Design the body of a hot tub jet insert. It feeds water and air to the nozzle, carries nozzle and face, and locks into the housing yet turns there. Sizes in mm, z rearward from the face.

Housing: ledge bore 63.8, back at z 34.7; chamber 65.4, release ramps 30° past open from 90°/270°; seal bores 26.8 at z 87–93 and 25 at z 99–105, air between; bore 23.9–23.5 to z 134; inlet 18 at z 121.7, −29°, shut after 120°.

Face: back z 32.6; collar 57.5 to z 48, gapped at 90°/270°; diagonal lugs 10.6 wide, catching at z 34.9; key 3 wide at 180° to z 39.5.

Nozzle: 38.9 ring to z 80.2, cone radius 18.45 at z 70; 4.2 notches at 0°/180°; tube 20.8 to z 88.

45–65 L/min at 1 bar; 200 N pull, 100 N on the nozzle; chlorinated, 40 °C; 100,000 yearly.

Most diameters are fixed by the neighbours, so I join them in one polypropylene moulding, which stands the water and takes a few per cent of strain in its springs. Two side halves pull along 90° and 270°, and slits, windows and air slots open that way. Two cores meet at a 9.5 mm throat: 0.9 × 71 mm² × 14.1 m/s gives 54 L/min at 1 bar.

A slide forms the water port. It spans about 120° of the stem and the inlet 100°, so the full turn shuts it with 10° of lap.

Two latches hold the ledge with near-square faces. The thrust bears outside each arm's middle and presses it outward; rounded ends climb the release ramps. Four windowed ears catch the face's lugs, and a snug notch takes the key's torque. Two clips wedge on the nozzle's cone, while two dogs stop it turning. Pairs of ribs, 0.6 to 0.7 mm high, seal on both sides of the air slots.

The model, in FreeCAD:

```python
"""Diffuser."""

import FreeCAD as App
import Part
from FreeCAD import Vector
from math import atan2, copysign, cos, radians, sin, sqrt, tan

PLAY, SNUG, EASE = 0.2, 0.05, 0.1  # between mouldings that pass, and that locate each other; draft over a short wall
SQUARE = (0, 90, 180, 270)
LATCH_AT = (90, 270)
PAD_Z = 32.6
KEY_AT, KEY_W, KEY_Z, KEY_DRAFT = 180, 3, 39.5, 3  # sets the face's angle to the port, and carries the throttle's torque
WALL, BAND_WALL, BAND_R, BAND_Z, CREASE_Z = 1.8, 2.8, 31.6, 34.8, 48.3
BAND_BORE = BAND_R - BAND_WALL
BOWL_R, CENTRE_Z = 31.5, 45.5
GAP_W, WINDOW_H, WINDOW_X, WINDOW_FROM, WINDOW_CORNER = 26.5, 2.2, 15.8, 32.5, 0.4
LATCH_W, LATCH_SLIT, LATCH_Z, BARB, BARB_L, BARB_RAMP = 11.6, 1.5, 44.5, 1.5, 3.6, 1.7
BARB_LEAN, BARB_CREST = 10, 0.3  # the barb's face is near square: the water's thrust presses the latch outward, so it holds without friction
BARB_CAM = 3
CLIP_W, CLIP_SLIT, CLIP_FROM, CLIP_Z = 12, 3.2, 61.8, 70
CLIP_CATCH = 1
DOG_AT, DOG_W, DOG_H, DOG_DRAFT = (0, 180), 4, 4, 15  # two dogs in the seat keep the nozzle from turning
BARREL_R, BARREL_Z, SEAT_Z = 21.4, 81.7, 80.2
SEAT_R = BARREL_R - WALL - 2 * EASE
STEP_R, STEP_Z, NECK_R, NECK_Z = 19.7, 86.5, 12.8, 93.5
WAIST_R, STEM_R, END_R, END_WALL, LENGTH = 11.8, 11.9, 11.7, 1.2, 131.5
RIB, RIBS = 1, [(12.4, 89.3), (12.4, 92.5), (11.5, 100.4), (11.5, 103.5)]
AIR_Z, AIR_H, BRIDGE_W = 93.7, 3.3, 5.4
PORT_AT, PORT_Z, PORT_W, PORT_TAPER, LIP, LIP_L = -29, 110, 23, 12, 0.5, 4
INLET_R, VENTURI_R, VENTURI_Z = 10.2, 9.3, 107.5
THROAT_D, NOZZLE_Z, NOZZLE_WALL, MIX_R, GUTTER_Z = 9.5, 93, 1.3, 10, 102  # 3/8 inch venturi, 14 US gpm at 1 bar
TUBE_R = 10.5
RING_R = SEAT_R + EASE - SNUG
CLIP_R = RING_R - CLIP_CATCH

ORIGIN, X, Y, Z = Vector(0, 0, 0), Vector(1, 0, 0), Vector(0, 1, 0), Vector(0, 0, 1)


def polar(radius, angle):
    return radius * cos(radians(angle)), radius * sin(radians(angle))


def leg(radius, side):
    """The other side of a right triangle in a sphere."""
    return sqrt(radius**2 - side**2)


def rounded(before, corner, after):
    """A rounded corner between two straight sides: its ends, with the radius of the arc between them."""
    here = Vector(corner[0], corner[1], 0)
    back = (Vector(before[0], before[1], 0) - here).normalize()
    ahead = (Vector(after[0], after[1], 0) - here).normalize()
    reach = corner[2] / tan(back.getAngle(ahead) / 2)
    start, end = here + back * reach, here + ahead * reach
    return [(start.x, start.y), copysign(corner[2], back.cross(ahead).z), (end.x, end.y)]


def ring(*corners):
    """A closed profile, revolved about the axis. (r, z, radius) is a rounded corner; a lone number is the radius of a clockwise arc to the next corner."""
    path = []
    for i, corner in enumerate(corners):
        if isinstance(corner, tuple) and len(corner) == 3:
            path += rounded(corners[i - 1], corner, corners[(i + 1) % len(corners)])
        else:
            path.append(corner)

    edges, arc = [], None
    start = Vector(path[0][0], 0, path[0][1])
    for corner in (*path[1:], path[0]):
        if isinstance(corner, tuple):
            end = Vector(corner[0], 0, corner[1])
            if arc:
                half = (end - start) * 0.5
                left = Vector(-half.z, 0, half.x).normalize()
                sag = arc - copysign(leg(arc, half.Length), arc)
                edges.append(Part.Arc(start, start + half + left * sag, end).toShape())
            else:
                edges.append(Part.LineSegment(start, end).toShape())
            start, arc = end, None
        else:
            arc = corner
    # The seam is turned to the slits beside the clips, so that it splits no face between them
    return Part.Face(Part.Wire(edges)).revolve(ORIGIN, Z, 360).rotated(ORIGIN, Z, 70)


def bar(width, height, draft, z, start, length):
    """A trapezoid drawn out along X. It has its full width at z and narrows over the height, which may go down."""
    half = width / 2
    narrow = half - abs(height) * tan(radians(draft))
    corners = [(-half, z), (half, z), (narrow, z + height), (-narrow, z + height), (-half, z)]
    outline = Part.makePolygon([Vector(start, y, z) for y, z in corners])
    return Part.Face(outline).extrude(Vector(length, 0, 0))


def edges_along(part, axis, z=None):
    """The part's edges along this axis; with z, only those at this height."""
    edges = [e for e in part.Edges if abs(e.tangentAt(e.FirstParameter).dot(axis)) > 0.9999]
    return [e for e in edges if z is None or abs(e.CenterOfMass.z - z) < 0.001]


def around(part, angles):
    """Copies of a part at these angles about the axis."""
    return [part.rotated(ORIGIN, Z, angle) for angle in angles]


def bowl_room():
    """The diffuser's inside, from its rim to the venturi's lip."""
    inner, step, band = BOWL_R - WALL, STEP_Z - WALL, BAND_BORE - 2 * EASE
    # The band is thinned behind the latches
    relief = ring((band - 1, PAD_Z), (BAND_R - WALL + 1.5 * EASE, PAD_Z), (BAND_R - WALL, LATCH_Z + 0.5, 2), (band - 1, LATCH_Z + 4))
    relief = relief.common(bar(LATCH_W + LATCH_SLIT, LATCH_Z + 5 - PAD_Z, 1, PAD_Z - 0.5, 0, BAND_R + 1))
    return ring(
        (0, PAD_Z), (BAND_BORE, PAD_Z), (BAND_BORE, BAND_Z), (band, CENTRE_Z + leg(inner, band)), -inner,  # band and bowl
        (SEAT_R + EASE, CENTRE_Z + leg(inner, SEAT_R + EASE)), (SEAT_R, SEAT_Z, 0.4), (STEP_R - WALL, SEAT_Z),  # seat of the nozzle's ring
        (STEP_R - WALL - EASE, step, 0.8), (TUBE_R, step, 1), (TUBE_R - SNUG, RIBS[0][1]),  # socket that seals on its tube
        (MIX_R + EASE, AIR_Z - 1), (MIX_R, GUTTER_Z, 0.5), (MIX_R - 1.2, GUTTER_Z, 0.5),  # mixing room
        (THROAT_D / 2 + NOZZLE_WALL, NOZZLE_Z), (0, NOZZLE_Z)).multiFuse(around(relief, LATCH_AT))


def stem_room():
    """The water's way from the stem's end through the venturi."""
    return ring((0, NOZZLE_Z), (THROAT_D / 2, NOZZLE_Z), (THROAT_D / 2 + EASE / 2, NOZZLE_Z + 1.5, 3), (VENTURI_R, VENTURI_Z),
                (INLET_R, VENTURI_Z, 0.5), (END_R - END_WALL, LENGTH), (0, LENGTH))


def port_outline(depth):
    """The port's outline at this depth below the plane that touches the stem."""
    inset = depth * tan(radians(PORT_TAPER))
    half, centre, past = PORT_W / 2 - inset, PORT_Z + PORT_W / 2, LENGTH + 5 - inset
    lip = LENGTH - LIP_L - inset * tan(atan2(LIP, 2) / 2)
    x = STEM_R - depth
    points = [Vector(x, y, z) for y, z in (
        (-half, centre), (-half, lip - 2), (LIP - half, lip), (LIP - half, past),
        (half - LIP, past), (half - LIP, lip), (half, lip - 2), (half, centre))]
    edges = [Part.LineSegment(a, b).toShape() for a, b in zip(points, points[1:])]
    edges.append(Part.Arc(points[-1], Vector(x, 0, centre - half), points[0]).toShape())
    return Part.Wire(edges)


def port():
    """The U-shaped water port, drawn on the plane that touches the stem; its sides close in toward the bore."""
    part = Part.makeLoft([port_outline(0), port_outline(STEM_R - 2)], True, True)
    return part.rotated(ORIGIN, Z, PORT_AT)


def rim_gaps():
    """The diffuser's rim is cut back between its four ears, and notched for the key."""
    gap = bar(GAP_W + 1, 4, 7, BAND_Z - 4, BAND_R - 7, 8)
    gap = gap.makeFillet(0.8, edges_along(gap, X))
    top = KEY_Z + PLAY
    notch = bar(KEY_W + 2 * SNUG, top - PAD_Z, KEY_DRAFT, PAD_Z, BAND_BORE - 1, BAND_WALL + 2)
    notch = notch.makeFillet(0.8, edges_along(notch, X, top))
    return around(gap, SQUARE) + around(notch, [KEY_AT])


def ear_windows():
    """The windows in the ears, with draft and rounded corners; one side of each lies along the mould's pull."""
    inner, outer, rear = BAND_BORE - 0.5, BAND_R + 0.5, BAND_Z + WINDOW_H
    corners = [polar(inner - 5, WINDOW_FROM), polar(outer + 5, WINDOW_FROM), (WINDOW_X - 2 * EASE, outer + 5), (WINDOW_X + EASE, inner - 10)]
    outline = Part.makePolygon([Vector(x, y, PAD_Z) for x, y in (*corners, corners[0])])
    window = Part.Face(outline).extrude(Vector(0, 0, KEY_Z - PAD_Z))
    window = window.common(ring((inner, BAND_Z), (outer, BAND_Z - EASE), (outer, rear + EASE), (inner, rear)))
    sides = [face for face in window.Faces if isinstance(face.Surface, Part.Plane)]
    # The sides' edges that run through the wall
    edges = [e for side in sides for e in side.Edges if abs(e.Vertexes[0].Z - e.Vertexes[-1].Z) < 2 * EASE]
    window = window.makeFillet(WINDOW_CORNER, edges)
    pair = [window, window.mirror(ORIGIN, X)]
    return pair + [part.mirror(ORIGIN, Y) for part in pair]


def barbs():
    """The beads on the two latches: a ramp to go in, a face to hold, and rounded ends to let go."""
    crest = BAND_Z + BARB * tan(radians(BARB_LEAN))
    bead = ring((BAND_R - 0.5, BAND_Z), (BAND_R, BAND_Z), (BAND_R + BARB, crest, BARB_CREST), (BAND_R + BARB, BAND_Z + BARB_L - BARB_RAMP, 1.5),
                (BAND_R, BAND_Z + BARB_L), (BAND_R - 0.5, BAND_Z + BARB_L))
    reach = BAND_R + BARB + SNUG
    box = Part.makeBox(LATCH_W, 2 * reach, LATCH_Z - PAD_Z, Vector(-LATCH_W / 2, -reach, PAD_Z))
    return box.makeFillet(BARB_CAM, edges_along(box, Z)).common(bead)


def on_bowl(radius, z):
    return leg(radius, z - CENTRE_Z), z


def dogs(inner):
    """The tapered dogs on the shoulder of the nozzle's seat."""
    dog = bar(DOG_W, -DOG_H, DOG_DRAFT, SEAT_Z, inner, SEAT_R + 1 - inner)
    dog = dog.makeFillet(0.6, edges_along(dog, X, SEAT_Z - DOG_H))
    return around(dog, DOG_AT)


inner = BOWL_R - WALL
hollow = 1  # radius between bowl and barrel
hollow_h = leg(BOWL_R + hollow, BARREL_R + hollow)  # its centre, above the bowl's
diffuser = ring(
    (0, PAD_Z), (BAND_R, PAD_Z), (BAND_R, CREASE_Z),  # band
    on_bowl(BOWL_R, CREASE_Z + 0.4), -BOWL_R, on_bowl(BOWL_R, CENTRE_Z + hollow_h * BOWL_R / (BOWL_R + hollow)),  # bowl
    hollow, (BARREL_R, CENTRE_Z + hollow_h),
    (BARREL_R, BARREL_Z - 0.2, 0.8), (STEP_R, BARREL_Z), (STEP_R, STEP_Z - 0.4, 1.8),  # barrel and step
    (NECK_R, STEP_Z, 0.6), (NECK_R, NECK_Z - 0.6), (WAIST_R, NECK_Z), (WAIST_R, RIBS[2][1]),  # neck and waist
    (STEM_R, RIBS[3][1]), (END_R, LENGTH), (0, LENGTH))  # stem

# Sealing ribs
ribs = []
for r, z in RIBS:
    circle = Part.makeCircle(RIB, Vector(r, 0, z), Vector(0, -1, 0))
    ribs.append(Part.Face(Part.Wire([circle])).revolve(ORIGIN, Z, 360))
diffuser = diffuser.multiFuse(ribs)

# Air slots between four bridges
bridge = Part.makeBox(4 * NECK_R, BRIDGE_W, AIR_H, Vector(-2 * NECK_R, -BRIDGE_W / 2, AIR_Z))
air = Part.makeCylinder(NECK_R + 2, AIR_H, Vector(0, 0, AIR_Z))
air = air.cut(Part.makeCylinder(MIX_R - 0.5, AIR_H, Vector(0, 0, AIR_Z)))
for part in around(bridge, (0, 90)):
    air = air.cut(part)
diffuser = diffuser.cut(air)

diffuser = (
    diffuser.cut(bowl_room())
    .cut(stem_room())
    .multiFuse(dogs(STEP_R - WALL + EASE))
    .cut(port())
    .cut(rim_gaps())
    .cut(ear_windows())
    .fuse(barbs())
)

# Slits beside the latches and the clips, and the clips' windows
sill = CLIP_FROM + 3
latch_h = LATCH_Z - BAND_Z
latch_slit = Part.makeBox(LATCH_SLIT, 4 * BAND_R, 2 * latch_h, Vector(LATCH_W / 2, -2 * BAND_R, BAND_Z - latch_h))
latch_slit = latch_slit.makeFillet(0.7, edges_along(latch_slit, Y))
latch_slits = [latch_slit, latch_slit.translated(Vector(-LATCH_W - LATCH_SLIT, 0, 0))]
clip_slit = Part.makeBox(CLIP_SLIT, 4 * BAND_R, SEAT_Z - CLIP_FROM, Vector(CLIP_W / 2, -2 * BAND_R, CLIP_FROM))
clip_slit = clip_slit.makeFillet(1.5, edges_along(clip_slit, Y, CLIP_FROM))
clip_windows = Part.makeBox(
    CLIP_W + 2 * CLIP_SLIT, 4 * BAND_R, SEAT_Z - sill, Vector(-CLIP_W / 2 - CLIP_SLIT, -2 * BAND_R, sill)
).multiFuse([clip_slit, clip_slit.translated(Vector(-CLIP_W - CLIP_SLIT, 0, 0))])
diffuser = diffuser.cut(latch_slits).cut(clip_windows).removeSplitter()

# The clips stand on the windows' sills and follow the bowl inward, over the nozzle's ring
clip = ring(on_bowl(inner, sill), on_bowl(BOWL_R, sill), -BOWL_R, on_bowl(BOWL_R, CLIP_Z),
            (CLIP_R, CLIP_Z), (CLIP_R + EASE, CENTRE_Z + leg(inner, CLIP_R + EASE)), inner)
clips = Part.makeBox(CLIP_W, 4 * BAND_R, SEAT_Z - CLIP_FROM, Vector(-CLIP_W / 2, -2 * BAND_R, CLIP_FROM)).common(clip)
diffuser = diffuser.fuse(clips)

result = diffuser
Part.show(result)
```
